At the end of a pallet gripper's arm, this toe reaches into the pallet's opening and lifts it by its boards. The arm is a stainless tube of 20 mm outside and 14 mm bore; when lifting, it slopes 10° below horizontal toward the pallet, and from the centre of its end the pallet's edge is 5 mm further in. The pallet must stay under the gripper's bag tines, whose underside is 95 mm lower than that centre, and the opening below its boards is 100 mm high. Each toe must hold 125 N at least 60 mm inside the pallet's edge without letting the pallet slide off, and 48 are needed a year.

All the forces lie in one plane, so a flat plate on edge is enough: 6 mm 304, laser-cut and tumbled. It is welded to the stainless arm. A tang of 12 × 6 mm and 20 mm length aligns it, since its 13.4 mm diagonal just enters the 14 mm bore.

The toe must first reach down. The underside of 22 mm boards lies at least 95 + 22 = 117 mm below the centre of the arm's end, so a toe that ran straight on from the arm, or turned up from it, would pass over the pallet and lift nothing. A limb 20 mm wide therefore hangs from the arm's end, at right angles to the arm, and the toe turns in from its foot. The arm keeps its length.

With the arm at 10°, the toe's upper edge rises about 4° toward the tip, so the pallet tends to slide toward the limb, not off the toe. It bears 131 mm below the centre of the arm's end and about 76 mm inside the pallet's edge, takes up less than a third of the opening's height, and leaves 131 - 117 = 14 mm between the pallet and the tines. The limb clears the pallet's edge by about 4 mm.

The toe tapers from about 21 mm at the limb to 15 mm at the tip. The limb is stressed most at its inner corner, where a load on the tip gives 125 × 95 / 400 = 30 MPa, about a seventh of the 205 MPa at which 304 yields. The outer corners have 6 mm radii, so they do not cut into the boards.

The model is in build123d:

```python
"""Hook toe. Its tang sits in the arm's end, whose centre is x = y = 0; x runs on along the sloping arm, y to its upper side, and z = 0 is one face of the plate."""

from build123d import *

TOE_T, TANG_L, TANG_W = 6, 20, 12
TOE_OUTLINE = ((0, 13), (0, -165), (110, -128), (110, -113), (20, -136), (20, 13))  # a limb hangs beside the pallet, and the toe turns in under its boards


def corners_at(sketch, *points):
    return [sketch.vertices().sort_by_distance((*p, 0))[0] for p in points]


def rectangle(x0, x1, y0, y1, radius=0, mode=Mode.ADD):
    with Locations(((x0 + x1) / 2, (y0 + y1) / 2)):
        RectangleRounded(x1 - x0, y1 - y0, radius, mode=mode) if radius else Rectangle(x1 - x0, y1 - y0, mode=mode)


with BuildPart() as toe:
    with BuildSketch() as flat:
        Polygon(*TOE_OUTLINE, align=None)
        fillet(corners_at(flat, *TOE_OUTLINE[1:]), 6)
        rectangle(-TANG_L, 0, -TANG_W / 2, TANG_W / 2)
        chamfer(flat.vertices().group_by(Axis.X)[0], 2)
    extrude(amount=TOE_T)

result = toe.part
```
